To give a gearbox its reverse, we need a gear between the driving pinion and the reverse gear. The pinion has 18 teeth and lies 35 mm away; the reverse gear has 26 and lies 43 mm away. Both are module 2 spurs.

Measured from the thrust face in the cover, the reverse gear covers 0.3 to 6.4 mm. The pinion's teeth, 40 mm over their tips, run on past your part's whole length. It turns on a 10 mm shoulder screw whose head, 16 mm across, begins at 16 mm, in one needle cup of 14 mm outside at 3 to 13.

It spins at about 2,150 rpm whenever the machine travels, either way, in grease. The tooth force is 53 N at most. Yearly need: 300.

The distances leave one answer: 35 − 18 = 17 and 43 − 26 = 17 mm of pitch radius, so 17 teeth of module 2. The teeth are 7.3 mm wide, which covers the reverse gear's 6.1 mm with a little over at each end.

A toothed disc that narrow couldn't house a 10 mm needle cup, so a hub carries on to 15.8 mm from the thrust face. It is 20 mm across: 3 mm of wall round the cup, and 5 mm clear of the pinion's tips, which pass 15 mm from this axis. The whole gear is 15.6 mm long between faces 16 mm apart, so it floats 0.4 mm.

The load is small but the gear never rests while the machine travels, so the teeth are case-hardened 16MnCr5. The blank is turned, hobbed and hardened. Then the bore is ground to 13.985 mm, so that the cup sits tight and runs true with the teeth.

The model, in CadQuery:

```python
"""Idler gear. The thrust face in the cover is at Z = 17.5, and Z points from it to the screw's head."""

import math
import cadquery as cq


def sin(a):
    return math.sin(math.radians(a))


def cos(a):
    return math.cos(math.radians(a))


def polar(r, angle):
    return r * cos(angle), r * sin(angle)


CUP = 0.015
IDLER = (2, 17)  # module, teeth
NEEDLE_SEAT = 14 - CUP
IDLER_Z = (17.7, 25)
HUB_D = 20
HUB_TOP = 33.3
EDGE = 0.5


def backlash(module):
    return round(0.06 + 0.04 * module, 2)


def teeth(gear, z0, z1):
    """Involute teeth of 20 degrees, the first on +X."""
    m, count = gear
    r = m * count / 2
    angle = math.radians(20)
    base, root = r * math.cos(angle), r - 1.25 * m

    def half(radius):
        roll = math.acos(min(base / radius, 1))
        return math.degrees(math.pi / 2 / count - backlash(m) / 2 / r + math.tan(angle) - angle - math.tan(roll) + roll)

    low, tip, step = max(base, root + 0.3 * m), r + m, 360 / count
    middle = (low + tip) / 2
    outline = cq.Workplane("XY", origin=(0, 0, z0)).moveTo(*polar(low, -half(low)))
    for k in range(count):
        a = k * step
        outline = (
            outline
            .threePointArc(polar(middle, a - half(middle)), polar(tip, a - half(tip)))
            .lineTo(*polar(tip, a + half(tip)))
            .threePointArc(polar(middle, a + half(middle)), polar(low, a + half(low)))
            .threePointArc(polar(root, a + step / 2), polar(low, a + step - half(low)))
        )
    return outline.close().extrude(z1 - z0)


result = (
    teeth(IDLER, *IDLER_Z)
    .faces(">Z").workplane(origin=(0, 0, IDLER_Z[1]))
    .circle(HUB_D / 2).extrude(HUB_TOP - IDLER_Z[1])
    .faces(">Z").workplane(origin=(0, 0, HUB_TOP))
    .hole(NEEDLE_SEAT)
)

# Both ends of the bore and the hub's rim: the end edges centred on the axis
result = (
    result.faces("<Z or >Z")
    .edges(cq.selectors.BoxSelector((-1, -1, IDLER_Z[0] - 1), (1, 1, HUB_TOP + 1)))
    .chamfer(EDGE)
)
```
